The piston rod of a short air cylinder carries the customer's tooling on a 1/2-20 UNF stud. Distances are from its outer tip, with the rod retracted.

The cylinder's front face is at 3.3 mm, and the fitter must be able to hold the rod in front of it. A U-cup for a 19.05 mm rod has its heel at 4.1 mm; its free lips are 18.55 mm across, and the tip is pushed through them from inside at assembly. A bronze bush for the same diameter lies from 6.7 to 12.3 mm. The piston has a 19.1 mm pilot bore whose floor is at 22.34 mm, and from there a 3/8-24 UNF thread 13.4 mm long, beyond which nothing may project.

Travel is 8.89 mm outward at up to 500 mm/s. The air pushes with 3,486 N. At the outer stop the load tugs at the piston joint with 9.5 kN, so that joint is tightened to 20 N m. 2,000 a year.

The seal decides the tip. It is turned down to 17.46 mm, so tip and wrench flats pass inside the free lips. A smooth 25° cone then opens them, and ends 4.0 mm from the tip, just before the seal's heel.

The flats are 15.88 mm apart for a 5/8 in wrench and 2.8 mm long, so that their shoulders, 17.9 mm across, still pass inside the lips. They leave 1.6 mm of wall round the tooling thread, which is 12.7 mm deep. Once tooling wider than the flats bears on the tip, only a thin wrench, 2.5 mm at most, goes between it and the shoulders; an ordinary one is too thick.

At the other end the stud is 13.0 mm long and stays 0.4 mm inside the piston. 20 N m gives it about 10.5 kN of preload, above the 9.5 kN tug. The 8.1 mm neck then carries 204 MPa, and its relief is a full 1 mm radius, because it takes the blow at the outer stop.

C45 steel bears that and grinds well. The rod is turned, milled at the flats, ground to 19.02 mm, then hard chromed to 19.05 and polished for the seal.

The part in CadQuery (millimetres):

```python
"""Rod. The tip is z = 0; the stud screws into the piston."""

import math
import cadquery as cq

STROKE = 8.89
EDGE = 0.3  # broken edges, and lead-ins at 45 degrees
CAP_T = 13.2
GAP = 10.2  # open length between the caps
SEAT_DEPTH = 4.05
FLOOR = CAP_T - SEAT_DEPTH  # the piston's stop, from the outer face
BARREL_L = GAP + 2 * SEAT_DEPTH
PISTON_T = BARREL_L - STROKE
PILOT_DEPTH = 1.0
HUB_H = 5.0
PISTON_L = PISTON_T + HUB_H
ROD_SIZE = 19.05
CHROME = 0.015
ROD_D = ROD_SIZE - 2 * CHROME  # as ground
ROD_OUT = 3.3  # beyond the head, retracted
ROD_L = ROD_OUT + FLOOR + STROKE + PILOT_DEPTH  # tip to shoulder
ROD_THREAD_D = 12.7
ROD_THREAD_L = 12.7
ROD_DRILL = 11.5
ROD_DRILL_DEPTH = 15.0
DRILL_POINT = 140
STUD_D = 9.53
STUD_SHORT = 0.4  # it ends so far below the hub's face
STUD_L = PISTON_L - PILOT_DEPTH - STUD_SHORT
STUD_NECK_D = 8.1  # thread relief
STUD_NECK_R = 1.0  # it is fully rounded, as it takes the blow at the stroke's end
STUD_CHAMFER = 0.7
TIP_D = 17.46  # 11/16 in: the tip and its flats pass inside the rod seal's free lip, 18.55 across
RAMP_END = 4.0  # from the tip; a smooth cone, round all the way, opens the lip, and ends before the seal's heel
RAMP_ANGLE = 25
RAMP_START = RAMP_END - (ROD_D - TIP_D) / 2 / math.tan(math.radians(RAMP_ANGLE))
FLATS_AF = 15.88  # 5/8 in wrench
FLATS_L = 2.8  # their shoulders are 17.9 across, and stay 0.3 a side under the lip

point = ROD_DRILL / 2 / math.tan(math.radians(DRILL_POINT / 2))
neck_x = STUD_NECK_D / 2 + STUD_NECK_R  # centre of the neck's round
neck_z = ROD_L + STUD_NECK_R
neck_end = neck_z + math.sqrt(STUD_NECK_R**2 - (neck_x - STUD_D / 2) ** 2)

body = (
    cq.Workplane("XZ")
    .moveTo(0, 0)
    .lineTo(TIP_D / 2 - EDGE, 0)
    .lineTo(TIP_D / 2, EDGE)
    .lineTo(TIP_D / 2, RAMP_START)
    .lineTo(ROD_D / 2, RAMP_END)
    .lineTo(ROD_D / 2, ROD_L - EDGE)
    .lineTo(ROD_D / 2 - EDGE, ROD_L)
    .lineTo(neck_x, ROD_L)
    .threePointArc((STUD_NECK_D / 2, neck_z), (STUD_D / 2, neck_end))
    .lineTo(STUD_D / 2, ROD_L + STUD_L - STUD_CHAMFER)
    .lineTo(STUD_D / 2 - STUD_CHAMFER, ROD_L + STUD_L)
    .lineTo(0, ROD_L + STUD_L)
    .close()
    .revolve(360, (0, 0), (0, 1))
)

bore = (
    cq.Workplane("XZ")
    .polyline([
        (0, 0),
        (ROD_THREAD_D / 2 + EDGE, 0),
        (ROD_THREAD_D / 2, EDGE),
        (ROD_THREAD_D / 2, ROD_THREAD_L),
        (ROD_DRILL / 2, ROD_THREAD_L),
        (ROD_DRILL / 2, ROD_DRILL_DEPTH),
        (0, ROD_DRILL_DEPTH + point),
    ])
    .close()
    .revolve(360, (0, 0), (0, 1))
)

flats = (
    cq.Workplane("XY")
    .rarray(1, FLATS_AF + ROD_D, 1, 2)
    .rect(2 * ROD_D, ROD_D)
    .extrude(FLATS_L)
)

result = body.cut(bore).cut(flats)
```
